- Carries a hand drive's push into the linkage of a UHV gate valve. It slides 18.2 mm outward to open, and must not turn.
- Heights from the bonnet's outer face, valve shut:
  - -19.8: 5 mm link pin, 11.6 mm between head and clip, through a 3 mm link
  - -6.5: end of a thin stainless bellows, 23 mm outside, 15 inside; air within, vacuum outside
  - 23.8 to 51: bronze guide bush, 14 mm bore, slotted for a 3 x 24 mm cross pin at 31.2
  - 53.2 to 67: brass nut, left-hand 1/2-10 Acme; its lower ledge stops the stem when open
  - 67: a 14.5 mm stop disc on the stem's end, held by a left-hand M5 screw
- Load with 2 N m on the knob and the gate blocked: 1.5 kN along the stem, and near the open end 670 N sideways at the link pin.
- 500 a year.

The stem crosses from vacuum to air, so it is one solid piece of 304, turned, with the fork milled afterwards.

- **Order of diameters:** everything above the bellows' lip is 13.9 mm or less. Bellows, bush and nut all go on from the top.
- **Lip:** 23 mm across and 0.4 mm thick, standing 1 mm proud of a 21 mm disc, so it welds evenly to the thin bellows.
- **Guide:** 13.9 mm runs in the 14 mm bush. Near the open end the side force bends it there to 670 x 25.4/264 = 65 MPa. A cross hole holds the pin that keeps twist off the bellows.
- **Thread:** 12.7 mm Acme above a 9.5 mm relief. The shoulder lies at 35 mm, 18.2 mm below the nut's ledge, so it meets the ledge at full opening and the linkage is spared the hand's force.
- **Fork:** 11.4 mm across, to suit the pin, with a 3.2 mm slot for the 3 mm link.
- **Top:** tapped M5, left-hand, for the stop disc.

CAD program (FreeCAD, mm):

```python
"""Stem."""

import FreeCAD as App
import Part
from FreeCAD import Vector
from math import acos, atan2, cos, radians, sin, sqrt

SNUG = 0.01
CORE = {3: 2.5, 4: 3.3, 5: 4.2, 6: 5, 8: 6.8}
SHEET = 3
JOINT_X = 122.2
PLATE_T = 12.7
BOLT = 5
ACT_X = JOINT_X + PLATE_T
ACT_Y = 24
ACME_D = 12.7
ACME_RELIEF = (9.5, 4)
STEM_D, STEM_TOP, SHOULDER_Z, DISC_T, STEM_TAP, STEM_DRILL = 14, 67, 35, 1.5, 10, 13
KEY_D = 3
KEY_Z = 31.2
GUIDE_PLAY = 0.1
BELLOWS_D = 23
BELLOWS_Z = -6.5
LIP_D, LIP_T = 21, 0.4  # weld lips for the bellows' ends
LINK_PIN = 5
EYE = 9
SIDE_GAP = 0.2
UPPER_T = 4
CAR_X = -0.8
HITCH_X = 25
STACK = SHEET + 2 * (UPPER_T + SIDE_GAP)  # over three links, and over the stem's fork
FORK_L = 7
FORK_SLOT = 5.5


def elbow(a, reach_a, b, reach_b):
    """Where two links from a and b meet."""
    span = abs(b - a)
    angle = atan2((b - a).imag, (b - a).real) - acos((reach_a**2 + span**2 - reach_b**2) / (2 * reach_a * span))
    return a + reach_a * complex(cos(angle), sin(angle))


def stem_pins(knee):
    """The stem link's two pins for a place of the knee."""
    arm = PIVOT + (knee - PIVOT) * ARM_L / UPPER_L
    return arm, complex(arm.real + sqrt(STEM_LINK_L**2 - (arm.imag - ACT_Y) ** 2), ACT_Y)


PIVOT, UPPER_L, ARM_L, STEM_LINK_L = 116.5 + 36.5j, 65.5, 20, 18.5
PAST_CENTRE = radians(8)  # the knee's angle when the drive stop lands
HITCH = complex(CAR_X + HITCH_X)
LOWER_L = sqrt(abs(PIVOT - HITCH) ** 2 - (UPPER_L * sin(PAST_CENTRE)) ** 2) - UPPER_L * cos(PAST_CENTRE)
KNEE = elbow(PIVOT, UPPER_L, HITCH, LOWER_L)
FORK = stem_pins(KNEE)[1]
FORK_Z = FORK.real - ACT_X
DISC_Z = BELLOWS_Z - DISC_T


def section(*steps):
    """A turned half section from (diameter, height, corner)."""
    return [(d / 2, *rest) for d, *rest in steps]


# the fork's end is left long here, and rounded with the fork's outline
STEM_SECTION = section((0, FORK_Z - FORK_L), (STACK, FORK_Z - FORK_L), (STACK, DISC_Z, 1), (LIP_D, DISC_Z),
                       (LIP_D, BELLOWS_Z - LIP_T), (BELLOWS_D, BELLOWS_Z - LIP_T), (BELLOWS_D, BELLOWS_Z),
                       (STEM_D - GUIDE_PLAY, BELLOWS_Z, 0.4), (STEM_D - GUIDE_PLAY, SHOULDER_Z), (ACME_RELIEF[0], SHOULDER_Z),
                       (ACME_RELIEF[0], SHOULDER_Z + ACME_RELIEF[1]), (ACME_D, SHOULDER_Z + ACME_RELIEF[1]), (ACME_D, STEM_TOP, -1.5), (0, STEM_TOP))


def outline(corners):
    """A face in XZ with square corners, rounded (size > 0) or chamfered (size < 0); the last one is sharp."""
    points = [Vector(c[0], 0, c[1]) for c in corners]
    edges = []
    start = points[-1]
    for i, point in enumerate(points):
        size = corners[i][2] if len(corners[i]) > 2 else 0
        back = (points[i - 1] - point).normalize()
        ahead = (points[(i + 1) % len(points)] - point).normalize()
        a, b = point + back * abs(size), point + ahead * abs(size)
        edges.append(Part.LineSegment(start, a).toShape())
        if size > 0:
            middle = point + (back + ahead) * (size * (1 - sqrt(0.5)))
            edges.append(Part.Arc(a, middle, b).toShape())
        elif size < 0:
            edges.append(Part.LineSegment(a, b).toShape())
        start = b
    return Part.Face(Part.Wire(edges))


def turned(half_section):
    return outline(half_section).revolve(Vector(0, 0, 0), Vector(0, 0, 1), 360)


def fork_waste():
    """What is cut away around the fork's eye and flats."""
    def at(x, z):
        return Vector(x, -STACK, FORK_Z + z)

    flat = EYE / 2
    side = flat + 3
    bend = 3 * sqrt(0.5)
    wire = Part.Wire([
        Part.Arc(at(-flat, 0), at(0, -flat), at(flat, 0)).toShape(),
        Part.LineSegment(at(flat, 0), at(flat, FORK_L)).toShape(),
        Part.Arc(at(flat, FORK_L), at(side - bend, FORK_L + bend), at(side, FORK_L + 3)).toShape(),
        Part.LineSegment(at(side, FORK_L + 3), at(side, -EYE)).toShape(),
        Part.LineSegment(at(side, -EYE), at(-side, -EYE)).toShape(),
        Part.LineSegment(at(-side, -EYE), at(-side, FORK_L + 3)).toShape(),
        Part.Arc(at(-side, FORK_L + 3), at(-side + bend, FORK_L + bend), at(-flat, FORK_L)).toShape(),
        Part.LineSegment(at(-flat, FORK_L), at(-flat, 0)).toShape(),
    ])
    return Part.Face(wire).extrude(Vector(0, 2 * STACK, 0))


stem = turned(STEM_SECTION)
stem = stem.cut(fork_waste())
stem = stem.cut(Part.makeCylinder(LINK_PIN / 2, 2 * STACK, Vector(0, -STACK, FORK_Z), Vector(0, 1, 0)))
stem = stem.cut(Part.makeCylinder((KEY_D - SNUG) / 2, 2 * STEM_D, Vector(-STEM_D, 0, KEY_Z), Vector(1, 0, 0)))
stem = stem.cut(Part.makeBox(2 * STACK, SHEET + SIDE_GAP, 2 * FORK_SLOT,
                             Vector(-STACK, -(SHEET + SIDE_GAP) / 2, FORK_Z - FORK_SLOT)))
stem = stem.cut(Part.makeCylinder(BOLT / 2, STEM_TAP, Vector(0, 0, STEM_TOP - STEM_TAP)))
stem = stem.cut(Part.makeCylinder(CORE[BOLT] / 2, STEM_DRILL, Vector(0, 0, STEM_TOP - STEM_DRILL)))

result = stem.removeSplitter()
Part.show(result)
```
